- A pivot on the back of a column. Two carry the arms of a heavy lid; two below them hold the oil cylinders that swing it.
- Datum: the 40 mm pivot pin, level, 100 behind the column's flat face.
- Moving piece: an eye 30 thick, up to 70 in radius. A shut lid's arm runs forward over the column, which ends 85 below the pin; where the arm crosses the face, its underside is 40 below the pin.
- The pins of two columns, 510 apart, must lie in line.
- Load: up to 57 kN, up or down. The most comes on the lid's pins, when the cylinders push on its arms with 48 kN each, to press the shut lid on its seat.
- Indoors, slow swings of 90°.
- 24 a year.

Two separate cheeks would have to be lined up while they are welded, so both are one block, flame-cut from thick S355 plate and faced to 72. The gap of 32 and the 40 eye are cut only after the fork is welded to its column, in line with those of the other one.

That leaves cheeks of 20 and a back wall of 20. The gap ends 80 from the pin, 10 clear of the largest eye.

The foot lies wholly below the pin, from 95 to 280 down, so it finds the column's face under its top end, and the lid's arm passes over it. At the face the load bends it with 57 kN x 100 mm / (72 x 185² / 6) = 14 MPa. The pin presses on the cheeks with 57,000 / (2 x 20 x 40) = 36 MPa, low enough for slow, rare swings.

The model, in OpenSCAD:

```openscad
// Hinge fork. Both cheeks are one piece; gap and eye are cut after welding, in line with those of the other column.
// Drawn lying on its side: the pin's axis is z, y points up, and the column's face is at x = -100.

$fn = 96;
eps = 0.01;

COLUMN = 140;
COLUMN_Y = 1230;
HINGE_Y = 1400;
CHEEK_T = 20;
CHEEK_GAP = 32;
HINGE_PIN = 40;
HINGE_W = CHEEK_GAP + 2 * CHEEK_T;
HINGE_BACK = COLUMN_Y + COLUMN / 2 - HINGE_Y;
HINGE_BACK_T = 20;
HINGE_NOSE = 48;
HINGE_FOOT = -280;


function heading(a, b) = atan2(b[1] - a[1], b[0] - a[0]);

// Arc of radius r in corner p, between its neighbours a and b; the outline runs counterclockwise.
function rounded(a, p, b, r) =
    let (
        start = heading(a, p),
        turn = (heading(p, b) - start + 360) % 360,
        setback = r * tan(turn / 2),
        centre = [p[0] - setback * cos(start) - r * sin(start),
                  p[1] - setback * sin(start) + r * cos(start)],
        steps = ceil($fn * turn / 360)
    )
    [for (i = [0 : steps])
        let (angle = start - 90 + turn * i / steps)
        centre + r * [cos(angle), sin(angle)]];

// A flat piece: corners are [x, y] or [x, y, radius], holes [x, y, diameter].
module plate(outline, thick, holes = []) {
    n = len(outline);
    points = [
        for (i = [0 : n - 1])
            let (corner = outline[i])
            each len(corner) > 2
                ? rounded(outline[(i + n - 1) % n], corner, outline[(i + 1) % n], corner[2])
                : [corner]
    ];
    linear_extrude(height = thick)
        difference() {
            polygon(points);
            for (hole = holes)
                translate([hole[0], hole[1]])
                    circle(d = hole[2]);
        }
}

module hinge_fork_blank() {
    outline = [
        [HINGE_BACK, HINGE_FOOT],
        [HINGE_BACK + 30, HINGE_FOOT],
        [HINGE_NOSE, -20, 40],
        [HINGE_NOSE, HINGE_NOSE, HINGE_NOSE - 1],
        [-35, HINGE_NOSE, 45],
        [HINGE_BACK, -95]
    ];
    plate(outline, HINGE_W, [[0, 0, HINGE_PIN]]);
}

module fork() {
    difference() {
        hinge_fork_blank();
        translate([HINGE_BACK + HINGE_BACK_T, HINGE_FOOT - eps, CHEEK_T])
            cube([HINGE_NOSE - HINGE_BACK, -2 * HINGE_FOOT + 2 * eps, CHEEK_GAP]);
    }
}

fork();
```
